- Joins a plastic gear to the rotor shaft of an unmanned helicopter and gives a locking pin something to enter when the rotor is parked.
- Shaft: Ø15, vertical, with two opposite M4 threads at 214.5. When the rotor is parked, their line is square to the direction from the shaft to the locking pin. Heights are above the floor.
- Below: a ball bearing with its top at 186. Only its inner ring, about Ø19, may be touched.
- Gear: underside at 192, web 5 thick, centre hole Ø26, four Ø4.5 holes on a radius of 21.
- Above: a bevel wheel's hub, Ø26, stands on this part at 219.
- Locking pin: Ø6, rises from below at a radius of 26; its tip reaches 191.
- Torque 16 Nm, 22 Nm peak, at 1,550 rpm. Up to 490 N of rotor lift may pass upward to the bevel wheel.
- Two a year.

Three neighbours fix the heights, so the hub is a stepped turning, 33 mm tall. A foot of Ø19 and 1 mm height stands on the bearing's inner ring and keeps the flange off the outer one.

The flange is Ø64 and 5 mm thick. It backs the plastic web and carries four M4 threads. At peak torque each screw passes 22 / (4 × 0.021) = 262 N. The spigot is 25.95 mm and centres the gear.

The locking pin enters a 6.1 mm hole with a lead-in, 4 mm deep at full stroke. Almost 3 mm of metal remains outside it.

Two M4 screws at 214.5 hold the hub to the shaft. Flats 23 mm apart seat their heads. The 15.03 mm bore slides on the shaft without visible play. 7075 keeps the threads strong at low weight.

The model, in CadQuery:

```python
"""Gear hub. The index pin enters its flange when the blades stand crosswise."""

import cadquery as cq

LEAD_IN = 0.4
MAST_D = 15
MAST_FIT = MAST_D + 0.03
BLOCK_T = 10
LOWER_Z = 176
GEAR_SCREW_Z = 214.5
MAST_FLAT = 11.5
MAST_SCREW_FIT = 4.2
LATCH_D = 6
INDEX_X = -26
INDEX_FIT = LATCH_D + 0.1
GEAR_Z = 192
GEAR_PILOT = 26
GEAR_BOLT = 21
GEAR_FLANGE, GEAR_HUB_TOP, INNER_RING_D = (64, 5), 219, 19
SIDES = (1, -1)  # the flats toward +y and -y

GEAR_HUB = [
    (MAST_FIT / 2, LOWER_Z + BLOCK_T),
    (INNER_RING_D / 2, LOWER_Z + BLOCK_T),
    (INNER_RING_D / 2, GEAR_Z - GEAR_FLANGE[1]),
    (GEAR_FLANGE[0] / 2, GEAR_Z - GEAR_FLANGE[1]),
    (GEAR_FLANGE[0] / 2, GEAR_Z),
    ((GEAR_PILOT - 0.05) / 2, GEAR_Z),
    ((GEAR_PILOT - 0.05) / 2, GEAR_HUB_TOP),
    (MAST_FIT / 2, GEAR_HUB_TOP),
]
GEAR_FLAT_Z = GEAR_SCREW_Z - 4.5

# The turned piece, its outside corners broken
hub = (
    cq.Workplane("XZ")
    .polyline(GEAR_HUB)
    .close()
    .revolve(360, (0, 0, 0), (0, 1, 0))
    .faces("<Z or >Z")
    .edges()
    .chamfer(LEAD_IN)
    .edges(cq.selectors.RadiusNthSelector(-1))
    .chamfer(LEAD_IN)
)

# Flats and the mast screw holes through them
flats = (
    cq.Workplane("XY", origin=(0, 0, GEAR_FLAT_Z))
    .pushPoints([(0, side * (MAST_FLAT + 14) / 2) for side in SIDES])
    .rect(28, 14 - MAST_FLAT)
    .extrude(GEAR_HUB_TOP - GEAR_FLAT_Z)
)
screws = (
    cq.Workplane("XZ", origin=(0, 0, GEAR_SCREW_Z))
    .circle(MAST_SCREW_FIT / 2)
    .extrude(MAST_FLAT, both=True)
)
hub = hub.cut(flats).cut(screws)

# Gear bolts
hub = (
    hub.copyWorkplane(cq.Workplane("XY", origin=(0, 0, GEAR_Z)))
    .polarArray(GEAR_BOLT, 45, 360, 4)
    .hole(4, GEAR_FLANGE[1])
)

# Index pin seat, a bore with a lead-in from below
underside = cq.Plane(
    origin=(INDEX_X, 0, GEAR_Z - GEAR_FLANGE[1]), xDir=(1, 0, 0), normal=(0, 0, -1)
)
hub = hub.copyWorkplane(cq.Workplane(underside)).pushPoints([(0, 0)]).cskHole(
    INDEX_FIT, INDEX_FIT + 2 * LEAD_IN, 90, GEAR_FLANGE[1]
)

result = hub
```
